We need the foot of a lifting station: it joins the upright column to the customer's machine frame. Measure from the station's front plane and its middle line.

- The column is a mild steel box, 75 mm wide and 130 mm deep with a 3 mm wall. It stands centred, with its front face 16 mm behind the front plane.
- The frame has six M10 threads, 70 mm either side of the middle, at 35, 86 and 137 mm behind the front plane. Leave room for 20 mm washers.

The load hangs out in front. With the jolt at the end of the lift, it tips the column forward with up to 130 N m. The hall is dry, with light oil mist. We build 20 a year.

The plate has to spread a tipping moment from a thin box into six screws. S235 welds readily to the column, and laser cutting from 12 mm plate needs no tooling. The holes are then drilled 11 mm for M10.

If the plate pivots on its front edge, the rear pair of screws pulls with 130 / 0.137 = 950 N, or 475 N each. Each screw stands 32.5 mm from the column's side. Over one 51 mm pitch the bending stress is 475 × 32.5 / (51 × 12² / 6) = 13 MPa. The thickness therefore serves stiffness, since any tilt at the foot is magnified at the load.

The outline is 165 × 168 mm. At the sides, 12.5 mm from hole centre to edge supports the whole washer. Behind the column, 22 mm of plate leaves room for a weld.

The part in build123d (millimetres):

```python
"""Base plate."""

import math
from collections import namedtuple
from build123d import *

LEAD = 0.5  # lead-in of seats, spigots and shaft ends
BASE_W, BASE_L = 165, 168
BASE_T = 12
ANCHOR_D, ANCHOR_X, ANCHOR_Y, ANCHOR_PITCH = 11, 70, 35, 51  # clearance for M10
WAYS = {"+X": (1, 0, 0), "-X": (-1, 0, 0), "+Y": (0, 1, 0), "-Y": (0, -1, 0), "+Z": (0, 0, 1), "-Z": (0, 0, -1)}
POINT = math.tan(math.radians(20))  # a 140 degree drill's point, per mm of radius
Holes = namedtuple("Holes", "kind up at d depth through pitch drilled", defaults=(False, 0, 0))


def on(up, level, spots):
    """Points on the face that looks along up. Spots are (y, z), (x, z) or (x, y)."""
    k = "XYZ".index(up[1])
    return [(*spot[:k], level, *spot[k:]) for spot in spots]


def drilled(up, level, spots, d, depth, through=False):
    return Holes("drill", up, on(up, level, spots), d, depth, through)


def core(holes):
    """The drill that goes before a tap or a reamer."""
    return round((holes.d - holes.pitch) * 10 + 0.01) / 10 if holes.pitch else round(holes.d * 2) / 2 - 0.2


def hole_section(h):
    r = h.d / 2
    if h.kind == "sink":
        return [(0, 0), (r, 0), (0, -r)]
    wall = [(0, 0), *([(r + LEAD, 0), (r, -LEAD)] if h.kind in ("ream", "bore") else [(r, 0)]), (r, -h.depth)]
    if h.kind == "thread":
        return wall + [(core(h) / 2, -h.depth), (core(h) / 2, -h.drilled), (0, -h.drilled)]
    if h.through or h.kind in ("flat", "bore"):
        return wall + [(0, -h.depth)]
    if h.kind == "drill":
        return wall + [(0, -h.depth - r * POINT)]
    r, run_out = core(h) / 2, min(h.depth + 2.5 * h.pitch, h.drilled - 0.1)
    return wall + [(r, -run_out), (r, -h.drilled), (0, -h.drilled - r * POINT)]


def at(point, way="+Z", spin=0):
    """The place whose z axis points along way, turned about it by spin."""
    return Plane(point, x_dir=(0, 1, 0) if way[1] == "X" else (1, 0, 0), z_dir=WAYS[way]).location * Rot(0, 0, spin)


def section(points):
    """A half section about z, from (radius, z)."""
    with BuildSketch(Plane.XZ) as sketch:
        Polygon(*points, align=None)
    return sketch.sketch


def cut_holes(table):
    for holes in table:
        tool = Solid.revolve(section(hole_section(holes)).face(), 360, Axis.Z)
        with Locations(*[at(point, holes.up) for point in holes.at]):
            add(tool, mode=Mode.SUBTRACT)


def outline(corners, plane=Plane.XY):
    """A sketch from corners (u, v) or (u, v, radius)."""
    with BuildSketch() as sketch:
        Polygon(*[c[:2] for c in corners], align=None)
        for u, v, radius in [c for c in corners if len(c) == 3]:
            fillet(sketch.vertices().sort_by_distance((u, v, 0))[0], radius)
    return plane * sketch.sketch


def rectangle(u0, u1, v0, v1, radius=None):
    return [(u, v, radius) if radius else (u, v) for u, v in ((u0, v0), (u1, v0), (u1, v1), (u0, v1))]


ANCHORS = [(x, ANCHOR_Y + k * ANCHOR_PITCH) for x in (-ANCHOR_X, ANCHOR_X) for k in range(3)]
BASE_OUTLINE = rectangle(-BASE_W / 2, BASE_W / 2, 0, BASE_L)
BASE_HOLES = [drilled("+Z", BASE_T, ANCHORS, ANCHOR_D, BASE_T, True)]

with BuildPart() as plate:
    extrude(outline(BASE_OUTLINE), BASE_T)
    cut_holes(BASE_HOLES)

result = plate.part
```
